Protect the nose of a racing quadcopter's bottom deck when it hits gates and the ground.

- Datum: craft centre, x right, y forward, z up from the ground.
- The deck is a 2 mm aluminium plate with its underside at z = 2.5. Its sides are at x = ±13.6, its front corners are rounded at y = 73.7, and the middle reaches y = 75.1.
- Two M3 screws with 6.9 mm flanged heads, 1.65 mm high, come up at (±9.75, 70). They pass through this part and the deck into the front posts. They must stay tight, and their heads must not touch the ground.
- The craft also rests on this part when it lands.
- It should stay in place by itself while the screws go in.
- Outdoors, on grass and grit.
- Yearly need: 2,000.

The part has to give on impact and recover, so I mould it in TPU as a shallow tray round the deck's nose. The floor fills the 2.5 mm under the deck and reaches 0.5 mm lower, to z = -0.5, and a wall of about 1.9 mm stands in front of the metal edge. The wall stops at z = 4.3, just below the deck's top face.

Soft plastic under a screw head creeps and the screw loosens. Each seat therefore has a 4.3 mm hole for a pressed-in metal spacer of 4.5 mm, which carries the clamp. The 6.9 mm flange overlaps the floor round the spacer and holds it up. Counterbores 2.2 mm deep hide the 1.65 mm heads by 0.55 mm and leave 0.8 mm of floor above them for the spacers. With the same 0.8 mm, a floor that ended at z = 0 would hide the heads by only 0.05 mm. A moulded TPU floor varies by more than that, and wear or a hard landing could bring the heads to the ground. Grit still wears the deeper floor, so the part must be changed before the heads lie flush. On flat ground the craft's nose stands 0.5 mm higher, on this part alone, and the front motors' guards hang about 0.5 mm clear.

The pocket is 0.1 mm small all round at its floor, so the tray grips the deck during assembly. It ends at y = 65, behind the screws. Walls have 1 degree of draft and open upward, so it leaves a plain two-part mould. The long outer edges are rounded 0.7 mm.

CAD program (build123d, mm):

```python
"""Bumper."""

import math
from build123d import *

HEAD_SEAT_D = 7.3
DRAFT = 1
DECK_Z = 2.5
POST_X, POST_INNER_Y, POST_END_Y = 9.75, 28, 70
POSTS = [(sx * POST_X, y) for y in (POST_END_Y, POST_INNER_Y, -POST_INNER_Y, -POST_END_Y) for sx in (1, -1)]
NOSE = [(13.6, 66, 3), (13.6, 73.7, 3.8), (6, 73.7, 4), (0, 75.3, 5)]
GUARD_BLEND = 0.7
GUARD_GRIP = 0.1  # the soft walls hug the plates, and stay on until the screws are in
BUMPER_H, BUMPER_WALL, BUMPER_END = 4.3, 1.8, 65
BUMPER_Z, BUMPER_SEAT = -0.5, 2.2  # the floor reaches below the guards, so that the screws' heads sit 0.55 inside it
LIMITER_HOLE = 4.3


def outline(corners, z=0):
    """A face through (x, y, radius) corners."""
    with BuildSketch(Plane.XY.offset(z)) as face:
        with BuildLine():
            FilletPolyline(*[c[:2] for c in corners], radius=[c[2] for c in corners], close=True)
        make_face()
    return face.sketch


def both_sides(half):
    return [*half, *((-x, y, r) for x, y, r in half[::-1] if x)]


def section(points):
    """Half section (radius, z) of a round piece."""
    with BuildSketch(Plane.XZ) as face:
        Polygon(*points, align=None)
    return face.sketch


def bumper_edge(grow, z):
    """The deck's nose, grown all round."""
    with BuildSketch(Plane.XY.offset(z)) as face:
        add(outline(both_sides([(NOSE[0][0], 55, 1), *NOSE[1:]])))
        offset(amount=grow)
    return face.sketch


def drafted(edge, grow, z0, z1):
    """Opens upward from an outline at z0."""
    return Solid.make_loft([edge(grow, z0).wire(), edge(grow + (z1 - z0) * math.tan(math.radians(DRAFT)), z1).wire()], ruled=True)


def screw_seat(depth, floor):
    return section([(0, 0), (HEAD_SEAT_D / 2 + 0.05, 0), (HEAD_SEAT_D / 2, depth), (LIMITER_HOLE / 2 + 0.03, depth), (LIMITER_HOLE / 2, floor), (0, floor)])


def bumper_pins():
    with BuildPart() as pins:
        with Locations(*[(x, y, BUMPER_Z) for x, y in POSTS[:2]]):
            add(Solid.revolve(screw_seat(BUMPER_SEAT, DECK_Z - BUMPER_Z).face(), 360, Axis.Z))
    return pins.part


hollow = True

with BuildPart() as bumper:
    add(drafted(bumper_edge, BUMPER_WALL, BUMPER_Z, BUMPER_H))
    fillet([*bumper.edges().group_by(Axis.Z)[0], *bumper.edges().group_by(Axis.Z)[-1]], GUARD_BLEND)
    split(bisect_by=Plane((0, BUMPER_END, 0), z_dir=(0, 1, math.tan(math.radians(DRAFT)))))
    if hollow:
        add(drafted(bumper_edge, -GUARD_GRIP, DECK_Z, BUMPER_H + 1), mode=Mode.SUBTRACT)
        add(bumper_pins(), mode=Mode.SUBTRACT)

result = bumper.part
```
